The wrist of a small robot arm tilts in the forearm's fork and houses the last axis' motor. 400 a year. Datum: wrist centre, z toward the tool, x along the tilt axis.

- Fork: cheeks at x = ±46, root at z = -90. The cheek at -x comes off, so the wrist goes in along x. Tilt ±120°.
- Drive side: reducer output face at x = 30, spigot 44, eight M3 on a 32 circle, one 3 mm pin; seal 68 outside.
- Other side: hollow journal with a 66 flange, seated at x = -37, four M3 on a 58 circle.
- Front: an 88 ring at z = 52, twelve M3 on a 79 circle. Behind it a 70 flange seats at z = 46, eight M3 and the 4 mm shank of a pin on a 63 circle, with a 56 body.
- Motor: 40 square, from z = 25 to -77.
- End stop: a 5 mm pin in the drive cheek, 40.5 from the axis toward the fork's root, reaches to x = 39 and meets soft buffers, 7 across and 7 long.
- Tilt torque peaks at 29 N m with 7 kg on the tool.
- Workshop dust. Zero is set by a 5 mm key across the drive side's seam, 122° from +y toward +z. The round floor of its keyway lies 41.5 from the axis.

The body has to wrap a motor, a reducer and two joint seats in one closed shell. A sand core forms that room in one pour, so I cast it in A356 and mill three sides only.

Across the fork it is a drum of 92 mm, faced to 90 mm wide, which leaves 1 mm at each cheek. The tail over the motor has 4 mm walls. Its end is rounded with R16, so it sweeps a radius of 86.5 mm and clears the fork's root by 3.5 mm.

The front boss is 88 mm across like its ring, and bored 57 mm behind the flange seat, so the motor and its carrier slide in from the tool end.

On the drive side a web 5 mm thick takes the reducer's screws. The stop pin runs in an arc groove 6 mm wide and 7 mm deep. At each end a 7 mm pocket holds a buffer, which can't slip into the narrower groove. A 5 mm keyway in the same face marks zero.

The part in CadQuery (millimetres):

```python
"""Wrist body. J1 to J6 are the arm's joints from the floor on: J5 is the tilt, J6 the last axis."""

import math
import cadquery as cq

J5_RANGE = (-120, 120)
THIN_WALL = 4  # elbow, forearm and wrist
STOCK = 2  # on cast faces that are machined
LEAD = 0.5  # lead-in chamfer
PIN_PRESS = {3: 0.02, 4: 0.03}  # off the reamer for a hardened pin that has to stay in
GAP = 1  # between two links
PITCH = {3: 0.5}
CLEARANCE = {3: 3.4}
ZERO_W, ZERO_L = 5, 5  # a keyway for the zero key on each side of each joint's seam
ZERO_FLOOR = 41.5  # from the axis
FORE_FORK = 46
WRIST_R, WRIST_X, WRIST_FRONT = 46, FORE_FORK - GAP, 52
WRIST_REAR, WRIST_TAIL_R, WRIST_TAIL_END = -85, 35, 16
WRIST_ZERO = 122  # degrees from +y toward +z to J5's zero notch
NOSE_D = 88
NOSE_PCD = 79
REDUCER = {
    5: dict(output=44, out_pcd=32, out_screws=8, seal=68),
    6: dict(flange=70, pcd=63, screws=8),
}
PILOT = 2.5
WEB = 5  # under the screws of J5's output
FLANGE_DOWEL_SUNK = 6
ADAPTER_T = 4
ADAPTER_WAY = 57
DIRECT = 25
RING_X = 37
RING_D = 66
RING_PCD = 58
RING_WAY = 51
STOP_R = 40.5
STOP_PIN = (5, 16, 9)  # diameter, length, of which sunk
STOP_PAST = 1  # degrees: the pin's way beyond the range
TUBE_BUFFER = (STOP_PIN[0] + 2, STOP_PIN[1] - STOP_PIN[2])  # J5's is wider than its groove, which so keeps it in its socket
OUTPUT_X = 30  # J5's output face
SEAT_Z = 50  # J6's reducer
THREAD = 7  # depth of all threads


def turned(profile):
    """A solid of revolution about z, from (radius, z) corners."""
    return cq.Workplane("XZ").polyline(profile).close().revolve(360, (0, 0), (0, 1))


def turned_across(profile):
    """A solid of revolution about x, from (x, radius) corners."""
    return cq.Workplane("XY").polyline(profile).close().revolve(360, (0, 0), (1, 0))


def rod_across(d, x0, x1):
    return cq.Workplane("YZ", origin=(x0, 0, 0)).circle(d / 2).extrude(x1 - x0)


def tapped(m, depth):
    """The room of a blind thread, down from the origin."""
    r, core, floor = m / 2, (m - PITCH[m]) / 2, depth + 2 * PITCH[m]
    return turned([(0, 0.2), (r, 0.2), (r, -depth), (core, -depth), (core, -floor), (0, -floor - core * math.tan(math.radians(20)))])


def reamed(d, depth):
    """The room of a blind pin hole, down from the origin."""
    r = d / 2
    return turned([(0, 0.2), (r, 0.2), (r, -depth), (r - 0.1, -depth), (r - 0.1, -depth - 1), (0, -depth - 1 - r * math.tan(math.radians(20)))])


def tail(wall=0):
    """The wrist's round back, over the J6 motor."""
    r, rear = WRIST_TAIL_R - wall, WRIST_REAR + wall
    half = (
        cq.Sketch()
        .polygon([(0, rear), (r, rear + 2), (r, 20), (0, 20), (0, rear)])
        .vertices(">X exc >Y")
        .fillet(WRIST_TAIL_END - wall)
    )
    return cq.Workplane("XZ").placeSketch(half).revolve(360, (0, 0), (0, 1))


# what the pattern forms, and the core
skin = (
    rod_across(2 * WRIST_R, -WRIST_X, WRIST_X)
    .union(cq.Workplane("XY").circle(NOSE_D / 2).extrude(WRIST_FRONT))
    .union(tail())
)
core = (
    tail(THIN_WALL)
    .union(rod_across(2 * (WRIST_R - THIN_WALL - 1), -27, 22))
    .union(cq.Workplane("XY").circle(ADAPTER_WAY / 2 - STOCK).extrude(WRIST_FRONT + STOCK))
    .cut(rod_across(REDUCER[5]["seal"] + 8, OUTPUT_X, OUTPUT_X + 20))
    .cut(rod_across(50, OUTPUT_X - WEB - STOCK, OUTPUT_X + 1))
)
body = skin.cut(core)

# J5's output seat: seal bore, pilot, middle hole and the faced back of the web
seal, pilot, centre = REDUCER[5]["seal"] / 2, REDUCER[5]["output"] / 2, 16 / 2
shoulder = OUTPUT_X + PILOT
web_back = OUTPUT_X - WEB
body = body.cut(
    turned_across(
        [
            (web_back - STOCK - 1, 0),
            (web_back - STOCK - 1, 41 / 2),
            (web_back, 41 / 2),
            (web_back, centre),
            (OUTPUT_X - LEAD, centre),
            (OUTPUT_X, centre + LEAD),
            (OUTPUT_X, pilot),
            (shoulder - 0.3, pilot),
            (shoulder, pilot + 0.3),
            (shoulder, seal),
            (WRIST_X - LEAD, seal),
            (WRIST_X, seal + LEAD),
            (WRIST_X + 1, seal + LEAD),
            (WRIST_X + 1, 0),
        ]
    )
)

# its screw holes, and the dowel's hole between two screws
web = cq.Workplane("YZ", origin=(web_back - STOCK, 0, 0))
out_r, out_screws = REDUCER[5]["out_pcd"] / 2, REDUCER[5]["out_screws"]
dowel_turn = math.radians(180 - 180 / out_screws)
body = body.cut(web.polarArray(out_r, 0, 360, out_screws).circle(CLEARANCE[3] / 2).extrude(WEB + STOCK + 0.2))
body = body.cut(
    web.pushPoints([(out_r * math.cos(dowel_turn), out_r * math.sin(dowel_turn))])
    .circle((3 - PIN_PRESS[3]) / 2)
    .extrude(WEB + STOCK + 0.2)
)

# The pin runs in this groove; at each end lies a buffer's pocket, which the cheek closes.
buffer_d, groove_depth = TUBE_BUFFER
beyond = STOP_PAST + 2 * math.degrees(math.asin((STOP_PIN[0] + buffer_d) / 4 / STOP_R))
groove_end = math.radians(270 + J5_RANGE[1] + beyond)
c, s = math.cos(groove_end), math.sin(groove_end)
inner, outer = STOP_R - (buffer_d - 1) / 2, STOP_R + (buffer_d - 1) / 2
groove_floor = cq.Workplane("YZ", origin=(WRIST_X - groove_depth, 0, 0))
body = body.cut(
    groove_floor.moveTo(outer * c, outer * s)
    .threePointArc((0, -outer), (-outer * c, outer * s))
    .lineTo(-inner * c, inner * s)
    .threePointArc((0, -inner), (inner * c, inner * s))
    .close()
    .extrude(groove_depth + 0.2)
)
body = body.cut(
    groove_floor.pushPoints([(STOP_R * c, STOP_R * s), (-STOP_R * c, STOP_R * s)])
    .circle(buffer_d / 2)
    .extrude(groove_depth + 0.2)
)

# J5's zero notch, a keyway in the rim of the joint's face
notch_r, notch_turn = ZERO_FLOOR + 1.5 * ZERO_W, math.radians(WRIST_ZERO)
body = body.cut(
    cq.Workplane("YZ", origin=(WRIST_X - (ZERO_L - 1), 0, 0))
    .pushPoints([(notch_r * math.cos(notch_turn), notch_r * math.sin(notch_turn))])
    .slot2D(3 * ZERO_W, ZERO_W, WRIST_ZERO)
    .extrude(ZERO_L - 1 + 0.2)
)

# the ring's seat on the other side
body = body.cut(
    turned_across(
        [
            (-WRIST_X - 1, 0),
            (-WRIST_X - 1, RING_D / 2 + LEAD),
            (-WRIST_X, RING_D / 2 + LEAD),
            (-WRIST_X + LEAD, RING_D / 2),
            (-RING_X, RING_D / 2),
            (-RING_X, RING_WAY / 2),
            (-RING_X + 11, RING_WAY / 2),
            (-RING_X + 11, 0),
        ]
    )
)

# J6's reducer seat in the nose
flange = REDUCER[6]["flange"] / 2
seat_floor = SEAT_Z - ADAPTER_T
way_end = seat_floor - (DIRECT - ADAPTER_T + 0.5)
body = body.cut(
    turned(
        [
            (0, WRIST_FRONT + 1),
            (flange + LEAD, WRIST_FRONT + 1),
            (flange + LEAD, WRIST_FRONT),
            (flange, WRIST_FRONT - LEAD),
            (flange, seat_floor),
            (ADAPTER_WAY / 2, seat_floor),
            (ADAPTER_WAY / 2, way_end),
            (0, way_end),
        ]
    )
)

# threads for the ring, J6's reducer and the nose
thread = tapped(3, THREAD).val()
RING_AT = cq.Plane(origin=(-RING_X, 0, 0), xDir=(0, -1, 0), normal=(-1, 0, 0))
screws = REDUCER[6]["screws"]
for places in (
    cq.Workplane(RING_AT).polarArray(RING_PCD / 2, 45, 360, 4),
    cq.Workplane("XY", origin=(0, 0, seat_floor)).polarArray(REDUCER[6]["pcd"] / 2, 180 / screws, 360, screws),
    cq.Workplane("XY", origin=(0, 0, WRIST_FRONT)).polarArray(NOSE_PCD / 2, 15, 360, 12),
):
    body = body.cut(places.eachpoint(lambda place: thread.moved(place), True))

# the dowel that clocks J6's housing
body = body.cut(reamed(4 - PIN_PRESS[4], FLANGE_DOWEL_SUNK).translate((REDUCER[6]["pcd"] / 2, 0, seat_floor)))

result = body
```
